Design the piece that passes a button's push to a small switch on a circuit board.

- Datum: the lower end of the button's rigid plastic stem, z = 0, at rest.
- The stem is 3.7 mm thick at its end and 3.8 mm at z = 3. Its end's edge is rounded by 0.4 mm.
- It comes down through a 4.4 mm hole in a fixed floor, whose underside is at z = 4.8. The piece is fitted from below, after the stem is through.
- The face toward the switch must stand at z = −2.4 at rest.
- The button travels 1.1 mm to a hard stop. The switch has less travel than that and must not be crushed.
- A flange on the button, under the front panel, keeps it from being pulled out. The panel is fitted after this piece.
- The finger presses with up to about 3 N in normal use.
- Dry indoor space, 5 to 40 °C. Needed: 200,000 a year.

The button goes further than the switch can, so something between them has to give. A soft cap on the stem does this without another spring, and it also takes up the height tolerances of board and shell. Silicone keeps its softness from 5 to 40 °C.

The socket is 3.3 mm across and 3 mm deep. On the 3.7 mm stem that is 0.4 mm of stretch, which holds the cap without glue. Below the stem stands a solid pad 2.4 mm thick, the part that yields. It tapers from 5.6 mm to a 3 mm end, so it starts soft and meets the switch near its middle.

The outside of 5.6 mm is wider than the 4.4 mm hole above, so the cap also keeps the loose button from dropping out until the front panel is on. It is no lock against a pull: a few newtons strip it off the smooth stem, and in use the button's flange does the holding. The cap's top ends 1.8 mm below that floor and doesn't touch it in use. The shape draws straight out of a two-plate mould.

The model, in FreeCAD:

```python
"""Button tip. A soft cap on the button's stem, which takes up what the switch leaves of the travel.

The stem's lower end, the brief's z = 0, lies at z = 65.4 here."""

import FreeCAD as App
import Part
from FreeCAD import Vector

SOFT_PRESS = 0.4
Z_STEM = 65.4
Z_BUTTON_TIP = 63

bore = 1.85 - SOFT_PRESS / 2
profile = Part.makePolygon([
    Vector(0, 0, Z_BUTTON_TIP),
    Vector(1.5, 0, Z_BUTTON_TIP),
    Vector(2.8, 0, Z_STEM - 0.8),
    Vector(2.8, 0, Z_STEM + 3),
    Vector(bore, 0, Z_STEM + 3),
    Vector(bore, 0, Z_STEM),
    Vector(0, 0, Z_STEM),
    Vector(0, 0, Z_BUTTON_TIP),
])
tip = Part.Face(profile).revolve(Vector(0, 0, 0), Vector(0, 0, 1), 360)

result = tip
Part.show(result)
```
